- Link from the right hip joint to a thigh cuff.
- Datum: the sideways-swing pin, lying fore and aft.
- Upper end: a metal fork, 30 mm wide. Its shank's inner face is 4.3 mm outboard; it is 30 mm wide and 8 thick at 15 mm below the pin, 28 and 4.8 at 36 below. M4 threads 27 mm below, 7.5 mm each side of centre, entered from the thigh side.
- The swing pin is 30 mm long, a loose fit, and must not escape.
- Lower end: 3 mm cuff pin, side to side, 307 mm down, 69 forward, 75 inboard. The cuff leaves 33.8 mm between its guides. It tilts 15° each way and stops against the strut, which must run on past the pin to meet a rib 33 mm below it.
- A housing ends 2 mm above the swing pin and reaches 32.5 mm outboard. Its lower end is round, 28 mm in radius about the hip axis, which is 30 mm above the pin; its front edge runs straight on from there, leaning back 12° from the line of the fork's shank.
- Inboard, the hip plate's face is 4.5 mm from the pin and ends 4.5 mm below it.
- The thigh is at 10° in all these measures and rises to 110°; the leg swings out 45° and in 20°.
- It must pass round thighs of up to 58 cm.
- 12 N in walking, 50 N in any direction at worst.
- Sweat and rain. One slide allowed if moulded. 2,000 yearly.

The strut starts beside the hip and ends in front of the thigh, so its broad face has to turn through 90°. That shape suits moulding, and PA6-GF30 gives the stiffness.

The thickness falls from 21 mm at the top to 9 mm at the cuff pin, as the bending moment does; the width goes from 38 mm through 42 to 33 mm. It comes forward just below the socket, which takes it round a 55 cm thigh with an estimated 4 mm to spare; a 58 cm thigh is 4.8 mm larger in radius, so by the same estimate the strut presses about 1 mm into it. Before it is made, its bend must stand 2 mm farther off the thigh; the fit at 58 cm is then to be tested.

The mould opens at 45°, so neither end's face is more than 45° from the pull. The strut is hollow and open toward the thigh. Skins of 2.4 mm thin to 2 mm, and a zigzag of ten cross ribs with three long ones resists twist.

One slide from above forms the tapered socket and the shoulder, which clears the housing until the thigh is raised past about 95°. Beyond that the front cheek meets the housing's straight front edge: at 110° the leg swings out only 20°, and at 45° the two would overlap by 2.7 mm. Before it is made, the shoulder must start 2.5 mm outboard of the swing pin instead of 7.5, and fall outward at 45°; it then clears by 0.8 mm. Side cheeks reach up to the swing pin's axis and cover the lower half of its ends, which keeps it in. The screw holes are reamed to 7 mm for metal sleeves, so no screw clamps nylon. A rib corner under the socket is the weak spot: I estimate 90 MPa at 50 N sideways, against about 110 damp.

The part in build123d (millimetres); this model still lacks both changes, to the bend and to the shoulder:

```python
"""Strut right, drawn as the left one and mirrored at the end.

As drawn, x is outboard, y rearward and z up along the fork's shank. The origin is on the hip axis; the swing pin lies at x = 4.5, z = -30.
"""

import math
from bisect import bisect
from functools import cache
from build123d import *

RAKE = 18
FLEXED = 10
FINE_DRAFT = 0.6
LEAD_IN = 0.4
GAP = 9  # the slot in which the hip joint swings; the swing pin lies in its middle
SLEEVE_D = 7
PLAY = 0.2
FORK_W = 30
KNUCKLE_Z = -30
YOKE_X = 4.3
YOKE_T = 8
NECK, NECK_R, SHANK_TIP_T, SHANK_TIP_W, SHANK_Z, SOCKET_WALL = 15, 3, 4.8, 28, -66, 3.5  # the shank tapers both ways
STRUT_SCREWS = [(-7.5, -57), (7.5, -57)]  # M4, on sleeves
STRUT = [(-30, 11.5, 0, 38, 21, 0, 6), (-52, 10.5, 0, 38, 21.5, 0, 6), (-66, 9.5, -1.5, 37, 20.5, 3, 5.5), (-80, 8, -11, 40, 18.5, 10, 5),
         (-96, 4, -26, 42, 17, 21, 4.5), (-118, -4, -43, 42, 15.5, 34, 4), (-145, -15, -56, 40.5, 13.5, 50, 4), (-175, -28.5, -65, 38, 12.5, 66, 4),
         (-209, -43.5, -71, 36.5, 11.5, 78, 4), (-245, -57, -75, 34.5, 10.5, 86, 4), (-282, -66, -76, 33.5, 9.5, 90, 4.5),
         (-312, -69.5, -72.5, 33, 9, 90, 4.5), (-337, -70.5, -69, 33, 9, 90, 4.5), (-369, -70.5, -64.5, 33, 8, 90, 4.5)]
STRUT_TIP, STRUT_WALL, STRUT_RIB, STRUT_PULL = 7, 2.4, 1.6, 45
STRUT_WALLS = [(-60, STRUT_WALL, 2.2), (-130, STRUT_WALL, 2.2), (-190, 2.1, 1.7), (-260, 2, 1.5), (-380, 2, 1.5)]  # (z, its skin, its long ribs): they thin with the load
STRUT_SHOULDER, STRUT_NOTCH = [(12, -30), (24, -42.5)], -42.5  # (x, z), and the top of the wall between its cheeks: they clear the housing when the leg is out, until the thigh is raised past about 95 deg
STRUT_RIBS, RIB_SLANT = (-84, -100, -118, -138, -161, -187, -215, -245, -275, -305), 30  # a zigzag of ribs across keeps it from twisting
STRUT_SPINES = ((0.22, 8), (0.45, None), (0.68, 8))  # ribs along: their shares of its width, and the rib across at which they end
STRUT_LAND = 1  # its side walls end in a land this wide, toward the thigh
SCOOP_Z, SCOOP_W, SCOOP_DEPTH, SCOOP_OFFSET = (-68, -170), 15, 1.8, 7.5
CUFF_PIN_Z = -337
CUFF_PIN_D = 3
sin, cos, tan = (lambda a, f=f: f(math.radians(a)) for f in (math.sin, math.cos, math.tan))
HUB_X = GAP / 2
SHANK_X = HUB_X + YOKE_X


def tangent(a, b):
    """The outward direction, in degrees, of the line that runs from circle a to circle b."""
    dx, dy = b[0] - a[0], b[1] - a[1]
    return math.degrees(math.atan2(dy, dx) - math.acos((a[2] - b[2]) / math.hypot(dx, dy)))


def contour(circles, grow=0.0):
    """The face inside a band laid anticlockwise round the circles, grown all round."""
    ways = [tangent(a, b) for a, b in zip(circles, circles[1:] + circles[:1])]
    rim = lambda c, a: (c[0] + (c[2] + grow) * cos(a), c[1] + (c[2] + grow) * sin(a))
    edges = []
    for c, following, come, go in zip(circles, circles[1:] + circles[:1], ways[-1:] + ways[:-1], ways):
        turn = (go - come) % 360 - (360 if c[2] < 0 else 0)
        edges += [Edge.make_three_point_arc(rim(c, come), rim(c, come + turn / 2), rim(c, go)), Edge.make_line(rim(c, go), rim(following, go))]
    return Face(Wire(edges))


def drafted(circles, start, end, draft=0.0, grow=0.0, on=Plane.YZ):
    """The contour, drawn from one level of a plane to another, narrowing by the draft."""
    levels = ((start, grow), (end, grow - abs(end - start) * tan(draft)))
    return Solid.make_loft([on.offset(level) * contour(circles, g).outer_wire() for level, g in levels], True)


def post(at, d, start, end, draft=0.0, on=Plane.YZ):
    """A boss or a hole of diameter d at its start."""
    foot, length = Plane(on.from_local_coords((*at, start)), z_dir=on.z_dir * math.copysign(1, end - start)), abs(end - start)
    return Solid.make_cone(d / 2, d / 2 - length * tan(draft), length, foot) if draft else Solid.make_cylinder(d / 2, length, foot)


def lead_in(at, d, level, way, on=Plane.YZ):
    """The chamfer at the mouth of a bore that runs from a level, one way (1 or -1) along the plane's normal."""
    return post(at, d + 2 * LEAD_IN, level, level + way * (LEAD_IN + 0.1), 45, on)


def rib(a, b, thick, start, end, draft=FINE_DRAFT, on=Plane.YZ):
    return drafted([(*a, thick / 2), (*b, thick / 2)], start, end, draft, on=on)


def slab(points, start, end, on=Plane.YZ):
    return Solid.extrude(on.offset(start) * Face(Wire.make_polygon(points)), on.z_dir * (end - start))


def curve(rows, at):
    """The values at `at` on smooth curves through the rows (at, value, ...), which never overshoot them."""
    rows = sorted(rows)
    rates = [[(v - u) / (b[0] - a[0]) for u, v in zip(a, b)] for a, b in zip(rows, rows[1:])]
    slopes = [rates[0], *([2 * p * q / (p + q) if p * q > 0 else 0 for p, q in zip(a, b)] for a, b in zip(rates, rates[1:])), rates[-1]]
    k = min(max(bisect([r[0] for r in rows], at) - 1, 0), len(rows) - 2)
    h = rows[k + 1][0] - rows[k][0]
    t = (at - rows[k][0]) / h
    return [(1 + 2 * t) * (1 - t) ** 2 * a + t * (1 - t) ** 2 * h * p + t * t * (3 - 2 * t) * b + t * t * (t - 1) * h * q
            for a, b, p, q in zip(rows[k], rows[k + 1], slopes[k], slopes[k + 1])][1:]


def steps(start, end, count):
    return [start + (end - start) * k / count for k in range(count + 1)]


def spread(start, end, count):
    """Steps that close up toward both ends, so that a loft through them stays fair."""
    return [start + (end - start) * (1 - cos(a)) / 2 for a in steps(0, 180, count)]


FORK_X = YOKE_X + YOKE_T


def shank_back(z):
    """The x of the shank's tapered face, at z about the swing pin."""
    return FORK_X - (YOKE_T - SHANK_TIP_T) * (z + NECK) / (SHANK_Z - KNUCKLE_Z + NECK)


PULL = Vector(cos(STRUT_PULL), -sin(STRUT_PULL), 0)  # its mould opens between outboard and forward
ACROSS = Vector(sin(STRUT_PULL), cos(STRUT_PULL), 0)
STRUT_TOP, STRUT_LOW = STRUT[0][0], STRUT[-1][0]
CUFF_PIN = (*curve(STRUT, CUFF_PIN_Z)[:2], CUFF_PIN_Z)


def strut_row(z):
    """Centre, width, thickness, twist and fullness at z; the tip is rounded off."""
    x, y, width, thick, twist, full = curve(STRUT, max(z, STRUT_LOW))
    if z < STRUT_LOW:
        f = math.sqrt(max(1 - ((STRUT_LOW - z) / STRUT_TIP) ** 2, 0))
        y, width, thick = y + (STRUT_LOW - z) * tan(RAKE - FLEXED), width - 2 * STRUT_TIP * (1 - f), thick * f
    return Vector(x, y, z), width, thick, twist, full


def strut_slope(z, way):
    """How far its centre line runs along a level direction for each millimetre that it rises."""
    return (strut_row(z + 4)[0] - strut_row(z - 4)[0]).dot(way) / 8


def strut_arc(z, start, end, count, inset=0.0):
    """Points along the section at z, closer where it bends, between those whose normals lie at these angles from the broad outer face's."""
    centre, width, thick, twist, full = strut_row(z)
    a, b = thick / 2 - inset, width / 2 - inset * math.hypot(1, strut_slope(z, Vector(sin(twist), cos(twist))))
    root = lambda v: math.copysign(abs(v) ** (1 / (full - 1)), v)
    polar = lambda n: n + (math.degrees(math.atan2(root(b * round(sin(n), 9)), root(a * round(cos(n), 9)))) - n + 180) % 360 - 180
    on = lambda t: Vector(a * cos(t), b * sin(t)) / (abs(cos(t)) ** full + abs(sin(t)) ** full) ** (1 / full)
    return [centre + on(t).rotate(Axis.Z, -twist) for t in steps(polar(start), polar(end), count)]


def strut_section(z):
    """The outer and the inner half, which meet in the middle of the narrow edges."""
    return Wire([Edge.make_spline(strut_arc(z, a, a + 180, 16), parameters=list(range(17))) for a in (-90, 90)])


STRUT_LEVELS = spread(STRUT_TOP, STRUT_LOW, 40)
TIP_LEVELS = [STRUT_LOW - STRUT_TIP * sin(a) for a in steps(0, 81, 7)]


@cache
def strut_body():
    return Solid.make_loft([strut_section(z) for z in STRUT_LEVELS]).fuse(Solid.make_loft([strut_section(z) for z in TIP_LEVELS]))


def scoop(grow=0.0):
    """The lens-shaped groove in the outer face, at the twist."""
    rims = []
    for t in steps(0, 1, 10):
        centre, width, thick, twist, full = strut_row(SCOOP_Z[0] + (SCOOP_Z[1] - SCOOP_Z[0]) * t)
        floor, half = thick / 2 + 0.8 - (SCOOP_DEPTH + 0.8) * sin(180 * t) - grow, SCOOP_W / 2 + grow + 3
        a, low, b = (centre + Vector(floor + rise, SCOOP_OFFSET + y).rotate(Axis.Z, -twist) for rise, y in ((4.5 + grow, -half), (0, 0), (4.5 + grow, half)))
        rims.append(Wire([Edge.make_spline([a, low, b]), Edge.make_line(b, a)]))
    return Solid.make_loft(rims)


@cache
def strut_hollow():
    # Open toward the thigh, between three long ribs and slanted ones across
    def roof_at(z):
        facing = strut_row(z)[3] - STRUT_PULL
        return strut_arc(z, facing - 86, facing + 86, 14, curve(STRUT_WALLS, z)[0])

    def spine(z, share):
        roof, half = roof_at(z), curve(STRUT_WALLS, z)[1] / 2 * math.hypot(1, strut_slope(z, ACROSS))
        middle = roof[0] + (roof[-1] - roof[0]) * share
        return Wire.make_polygon([middle + PULL * p + ACROSS * k * (half + p * tan(FINE_DRAFT)) for p, k in ((20, -1), (20, 1), (-45, 1), (-45, -1))])

    def side(z, eave, k):
        """From the roof's edge down the side wall, across its land, and on out of the strut."""
        facing, down, out = strut_row(z)[3] - STRUT_PULL, ACROSS * (k * tan(2)) - PULL, ACROSS * k
        skin = [((p - eave).dot(out + PULL * tan(2)), (eave - p).dot(PULL)) for p in strut_arc(z, facing + 90 * k, facing + 180 * k, 24)]
        lip = eave + down * curve(skin, STRUT_LAND)[0]
        clear = lip + out * 1.6 * STRUT_LAND
        return [eave, lip, clear, clear + down * ((clear - strut_row(z)[0]).dot(PULL) + 26)]

    def section(z):
        roof = roof_at(z)
        path = side(z, roof[-1], 1) + side(z, roof[0], -1)[::-1]
        return Wire([Edge.make_spline(roof, parameters=list(range(15))), *(Edge.make_line(a, b) for a, b in zip(path, path[1:]))])

    def wall(z, slant, thick):
        on = Plane(strut_row(z)[0], x_dir=ACROSS, z_dir=PULL)
        return rib((-40, -40 * tan(slant)), (40, 40 * tan(slant)), thick + 2 * 24 * tan(FINE_DRAFT), 24, -32, on=on)

    first, last = SHANK_Z - 1.8, STRUT_LOW - 3
    hollow = Solid.make_loft([section(z) for z in spread(first, last, 30)])
    slants = [RIB_SLANT * (-1) ** k - math.degrees(math.atan(strut_slope(z, ACROSS))) for k, z in enumerate(STRUT_RIBS)]
    walls = [wall(z, slant, STRUT_RIB) for z, slant in zip(STRUT_RIBS, slants)]
    for share, end in STRUT_SPINES:
        along = Solid.make_loft([spine(z, share) for z in spread(first + 1, last - 1, 24)])
        walls.append(along.split(Plane(strut_row(STRUT_RIBS[end])[0], z_dir=Vector(0, 0, 1) - ACROSS * tan(slants[end]))) if end else along)
    return hollow.cut(wall(first, 0, STRUT_WALL), wall(last, 0, 3), wall(CUFF_PIN_Z, 0, CUFF_PIN_D + 2.8), *walls, scoop(STRUT_WALL))


STRUT_SEAT_X = SHANK_X - SOCKET_WALL


def strut_socket():
    """What the mould's slide forms from above: the room between the cheeks, the fork's socket with its lead-in, a channel for the screws' heads, and the shoulder."""
    seat, top, floor, play = KNUCKLE_Z - NECK, STRUT_TOP + 1, SHANK_Z - 0.5, PLAY / 2
    mouth, draft = NECK_R - LEAD_IN, tan(FINE_DRAFT)  # the lead-in clears the fillet at the fork's neck
    side = lambda z: FORK_W / 2 + play + (z - seat) * (draft if z > seat else (FORK_W - SHANK_TIP_W) / 2 / (seat - SHANK_Z))
    back = lambda z: HUB_X + shank_back(z - KNUCKLE_Z) + play
    level = lambda z, x0, x1, ledge=0: Plane.XY.offset(z) * Wire.make_polygon([(x, k * (side(z) - ledge)) for x, k in ((x0, -1), (x1, -1), (x1, 1), (x0, 1))])
    pocket = lambda *levels: Solid.make_loft([level(*at) for at in levels], True)
    shoulder = [(STRUT_SHOULDER[0][0] - 1, top), *STRUT_SHOULDER, (STRUT_SHOULDER[1][0], top)]
    return [pocket((top, -4, 18.8), (seat, -4, 18.5)), pocket((top, 17, 25), (STRUT_NOTCH, 17, 25)),
            pocket(*((z, x, back(z)) for z, x in ((seat, SHANK_X - mouth), (seat - mouth, SHANK_X), (floor, SHANK_X)))),
            pocket((seat, SHANK_X + 1, 18.5, SOCKET_WALL), (floor, SHANK_X + 1, 17, SOCKET_WALL)),
            pocket(*((z, -4, STRUT_SEAT_X + (z - STRUT_SCREWS[0][1]) * draft) for z in (seat, floor))), slab(shoulder, -25, 25, Plane.XZ)]


@cache
def strut_moulding():
    with BuildPart() as strut:
        add(strut_body())
        add(scoop(), mode=Mode.SUBTRACT)
        add(strut_hollow(), mode=Mode.SUBTRACT)
        add(strut_socket(), mode=Mode.SUBTRACT)
    return strut.part


@cache
def make_strut_left():
    with BuildPart() as strut:
        add(strut_moulding())
        add([hole for p in STRUT_SCREWS for hole in (post(p, SLEEVE_D, 0, SHANK_X + 1), lead_in(p, SLEEVE_D, STRUT_SEAT_X, 1))], mode=Mode.SUBTRACT)
        add(post(CUFF_PIN[1:], CUFF_PIN_D + 0.1, CUFF_PIN[0] - 20, CUFF_PIN[0] + 20), mode=Mode.SUBTRACT)
    return strut.part


part = make_strut_left()

result = mirror(part, about=Plane.YZ)
```
